Two of these per robot, 100,000 a year: the upper crank gear on each flank. It keeps time with a gear below and carries one end of a leg frame.

Datum is the fixed rod's outer face, distances outward in mm. The gear turns on a 7.6 nylon pin whose 8.4 collar reaches 0.45 and whose 8.5 lips lie from 9.15 to 9.8. It meshes with a nylon idler, 20 teeth, module 1, 20°, 30 away, teeth from 2.4 to 9.8. Both large gears on a flank must be set alike; the idler has teeth pointing at both. A nylon crank pin, 7.6 across, snaps in from outside at 10 radius. Its collar stops at 9.85 and its 8.5 lips lie from 0.5 to 1.15. The next part starts at 10.

Dry, 23 rpm, up to 25 N on the crank pin.

Centres of 30 and 20 teeth on the idler leave 40 teeth here. Acetal runs dry on both the nylon idler and the pins, and moulding gives the teeth, holes and bosses in one shot.

The gear is 9.6 thick, 0.2 clear of its neighbour on each side. The bore is 8.0 and narrows to 7.9 in the middle, with a 0.6 deep counterbore at each end for the pin's collar and lips.

Four crank holes let the child set the crank in quarter turns. A tooth gap lies in line with each, so that both gears take the idler's tooth in the same position. The bosses round these holes start 1.1 in from the inner face, where the crank pin's lips catch.

25 N at 10 radius is 12.5 N at the teeth. A 1.4 web with eight 1 mm ribs carries that and keeps the sections thin. The teeth are bevelled at their outer ends.

The model, in CadQuery:

```python
"""Round-hole gear. Its axis is Z, which points outward; z = 0 is the hub's inner face, 0.2 outside the fixed rod's outer face."""

from math import acos, cos, pi, radians, sin, tan
import cadquery as cq

PITCH = 10
HOLE = 8
MOUTH, MOUTH_DEPTH = 8.7, 0.8  # counterbore for collars and lips; the gear's own is shallower by PLAY
LEAD = 0.3  # overlap, by which ribs and teeth run into the body
DRAFT = 0.5
SLOPE = tan(radians(DRAFT))
FIT_SLOPE, MOUTH_SLOPE = tan(radians(0.75)), tan(radians(4))  # draft of holes, and of counterbores
PLAY = 0.2  # running clearance
RIB_BLEND = 0.3  # radius of inside corners, at the ribs and pockets
GATE_SINK = 0.6  # a gate on a face that seats or runs lies this deep, so that its vestige stays under that face
CRANK_PIN_SET = 0.3  # a crank pin's collar lies on the gear's face, so that its inner end clears the fixed rod
MODULE = 1
LARGE_TEETH = 40
PRESSURE_ANGLE = 20
BACKLASH = 0.2  # in modules
GEAR_WIDTH = PITCH - 2 * PLAY
GEAR_RIM_FROM, GEAR_ROOT_TO, GEAR_TIP_TO = 2.2, 5.3, 7  # heights above the hub's inner face
GEAR_BEVEL_TIP, GEAR_BEVEL_ROOT = 2.7, 4.3  # inside the pitch circle, on the outer face
GEAR_RIM_INNER, GEAR_RIM_OUTER = 3.4, 5.8  # the rim's bore on each side, inside the pitch circle
GEAR_WEB_FROM, GEAR_WEB_TO = 5.2, 6.6
GEAR_BOSS = 10.2
CRANK_BOSS_FROM = MOUTH_DEPTH + CRANK_PIN_SET  # the crank bosses reach to the lips of their pins
GEAR_RIB, GEAR_RIBS = 1, 8
GATE_LUG, GATE_LUG_AT, GATE_LUG_ANGLE = 1.4, 8, 45  # a rib from the hub, between two crank bosses
CRANK = PITCH
CRANK_HOLES = [(CRANK, 0), (0, CRANK), (-CRANK, 0), (0, -CRANK)]


def polar(radius, angle):
    return radius * cos(angle), radius * sin(angle)


def turned(points):
    """A solid of revolution about Z from (radius, z) corners."""
    return cq.Workplane("XZ").polyline(points).close().revolve(360, (0, 0, 0), (0, 1, 0))


def cone(low, high, height, at=(0, 0, 0)):
    """A cone along Z that stands on the point at."""
    return cq.Solid.makeCone(low, high, height, cq.Vector(*at))


def tapered(diameter, depth):
    """Radius of a hole at a depth from the face; it tapers by the draft."""
    return diameter / 2 - FIT_SLOPE * (depth - MOUTH_DEPTH)


def socket_side(depth, mouth, mouth_depth):
    return [(0, 0), (mouth / 2, 0), (mouth / 2 - MOUTH_SLOPE * mouth_depth, -mouth_depth), (tapered(HOLE, mouth_depth), -mouth_depth),
            (tapered(HOLE, depth), -depth)]


def rod_hole(length=PITCH, mouth_depth=MOUTH_DEPTH, mouth=MOUTH):
    """The room of a through hole along Z, with a counterbore at each end."""
    upper = [(r, z + length / 2) for r, z in socket_side(length / 2, mouth, mouth_depth)]
    return turned(upper + [(r, -z) for r, z in reversed(upper[:-1])])


def flank(module, teeth):
    """Radius and half angle of an involute tooth where the involute starts, a third of the way up from there, and at its tip."""
    pitch = module * teeth / 2
    base = pitch * cos(radians(PRESSURE_ANGLE))
    root, tip = pitch - module * 1.25, pitch + module
    start = max(base, root)

    def involute(radius):
        angle = acos(min(base / radius, 1))
        return tan(angle) - angle

    half = (pi / 2 - BACKLASH / 2) / teeth + involute(pitch)
    return [(r, half - involute(r)) for r in (start, (2 * start + tip) / 3, tip)]


def gear_outline(plane, module, teeth, phase, foot):
    """Teeth round the origin, one of them phase pitches from +X. foot: (radius, half angle) to which the flanks run on inward."""
    corners = [foot] + flank(module, teeth)
    step = 2 * pi / teeth
    outline = plane.moveTo(*polar(foot[0], phase * step - foot[1]))
    for k in range(teeth):
        at = (k + phase) * step
        a, b, c, d = [polar(r, at - angle) for r, angle in corners]
        e, f, g, h = [polar(r, at + angle) for r, angle in corners]
        if k:
            outline = outline.lineTo(*a)
        outline = outline.lineTo(*b).threePointArc(c, d).lineTo(*h).threePointArc(g, f).lineTo(*e)
    return outline.close()


def flank_gear(teeth, phase):
    """The solid blank of a flank gear with its teeth; the bevelled side is up."""
    pitch = MODULE * teeth / 2
    root, foot, over = pitch - 1.25 * MODULE, pitch - GEAR_BEVEL_ROOT, pitch + 2 * MODULE
    rise = (GEAR_WIDTH - GEAR_TIP_TO) / (MODULE + GEAR_BEVEL_TIP)
    return (
        gear_outline(cq.Workplane("XY", origin=(0, 0, GEAR_RIM_FROM)), MODULE, teeth, phase, (foot - LEAD, 0.4 / foot))
        .extrude(GEAR_WIDTH - GEAR_RIM_FROM)
        .cut(turned([(pitch - GEAR_BEVEL_TIP, GEAR_WIDTH), (over, GEAR_TIP_TO - rise * MODULE), (over, GEAR_WIDTH)]))
        .union(turned([(0, GEAR_RIM_FROM), (root + 0.05, GEAR_RIM_FROM), (root + 0.05, GEAR_ROOT_TO), (foot, GEAR_WIDTH), (0, GEAR_WIDTH)]))
    )


def large_gear():
    pitch, boss = MODULE * LARGE_TEETH / 2, GEAR_BOSS / 2
    spokes = cq.Workplane("XY").pushPoints(CRANK_HOLES).circle(boss).extrude(GEAR_WEB_FROM)
    ribs = (
        cq.Workplane("XY")
        .polarArray(CRANK + boss - LEAD, 180 / GEAR_RIBS, 360, GEAR_RIBS)
        .rect(boss + 1, GEAR_RIB)
        .extrude(GEAR_WEB_FROM)
    )
    # every edge is rounded but those of the mouth: the walls round it meet without a notch
    inner = (
        cq.Workplane("XY")
        .circle(pitch - GEAR_RIM_INNER)
        .circle(boss)
        .extrude(GEAR_WEB_FROM)
        .cut(spokes)
        .cut(ribs)
        .edges("not <Z")
        .fillet(RIB_BLEND)
    )

    deep = GEAR_WIDTH - GEAR_WEB_TO
    outer = cq.Workplane(obj=cone(pitch - GEAR_RIM_OUTER - 2 * SLOPE * deep, pitch - GEAR_RIM_OUTER, deep, (0, 0, GEAR_WEB_TO)))
    for x, y in [(0, 0), *CRANK_HOLES]:
        outer = outer.cut(cone(boss + 2 * SLOPE * deep, boss, deep, (x, y, GEAR_WEB_TO)))

    # lug for the gate
    lug_angle = radians(GATE_LUG_ANGLE)
    lug_plane = cq.Plane(
        origin=(*polar(GATE_LUG_AT / 2, lug_angle), GEAR_WEB_FROM), xDir=(*polar(1, lug_angle), 0), normal=(0, 0, -1)
    )
    lug = cq.Workplane(lug_plane).slot2D(GATE_LUG_AT + GATE_LUG, GATE_LUG).extrude(GEAR_WEB_FROM - GATE_SINK, taper=DRAFT)

    gear = (
        flank_gear(LARGE_TEETH, 0.5)
        .cut(inner)
        .cut(outer)
        .union(cone(boss - PLAY / 2, boss - PLAY / 4, GEAR_RIM_FROM))
        .union(lug)
    )
    for x, y in CRANK_HOLES:
        gear = gear.union(cone(boss - PLAY / 2, boss - PLAY / 4, GEAR_RIM_FROM - CRANK_BOSS_FROM, (x, y, CRANK_BOSS_FROM)))

    mouth, waist = tapered(HOLE, MOUTH_DEPTH), tapered(HOLE, GEAR_WIDTH / 2)
    hole = turned([(0, 0), (mouth, 0), (waist, GEAR_WIDTH / 2), (mouth, GEAR_WIDTH), (0, GEAR_WIDTH)])
    for x, y in CRANK_HOLES:
        gear = gear.cut(hole.translate((x, y, 0)))
    return gear


result = large_gear().cut(rod_hole(GEAR_WIDTH, MOUTH_DEPTH - PLAY).translate((0, 0, GEAR_WIDTH / 2)))
```
